Needed: 6,000 cross rods a year, two for each small racing quadcopter. They hold a pair of upright 4 mm plates parallel.

- The plates' inner faces are 19.2 mm apart.
- An M2 x 8 screw enters each end through its plate, on the rod's axis.
- The front rod's axis lies 11.9 mm above and 4.5 mm behind the pivot of a tilting camera. With the camera level, its top face is 9.5 mm above that pivot, and the camera must still reach level.
- The rear rod also holds a cable tie with a 1 g aerial.
- Loads are crash knocks on the plates. The screws come out for repairs and go back in.

The camera sets the diameter. With it level, the front rod's axis is 11.9 - 9.5 = 2.4 mm above its top face. A 4 mm rod leaves 0.4 mm there, and a 5 mm rod would touch.

The length is the plate spacing, 19.2 mm, with square ends that the plates clamp against. An M2 x 8 screw passes 4 mm of plate and has 4 mm left, so each end is threaded 5.5 mm deep in a 7 mm hole, and the screw can't bottom. The middle stays solid.

I turn it from 6061-T6 bar. Aluminium is light and holds a small thread through repeated repairs better than plastic would. The wall round the M2 thread is 1 mm. Small 0.2 mm chamfers take off the sharp ends.

The model, in FreeCAD:

```python
"""Standoff."""

import FreeCAD as App
import Part
from FreeCAD import Vector

M2 = 2
M2_CORE = 1.6
BAY = 19.2  # takes a 19 x 19 micro camera
STANDOFF_D, STANDOFF_THREAD, STANDOFF_DRILL = 4, 5.5, 7

standoff = Part.makeCylinder(STANDOFF_D / 2, BAY)
standoff = standoff.makeChamfer(0.2, [e for e in standoff.Edges if isinstance(e.Curve, Part.Circle)])
for z, direction in ((BAY, Vector(0, 0, -1)), (0, Vector(0, 0, 1))):
    standoff = standoff.cut(Part.makeCylinder(M2 / 2, STANDOFF_THREAD, Vector(0, 0, z), direction))
    standoff = standoff.cut(Part.makeCylinder(M2_CORE / 2, STANDOFF_DRILL, Vector(0, 0, z), direction))

result = standoff
Part.show(result)
```
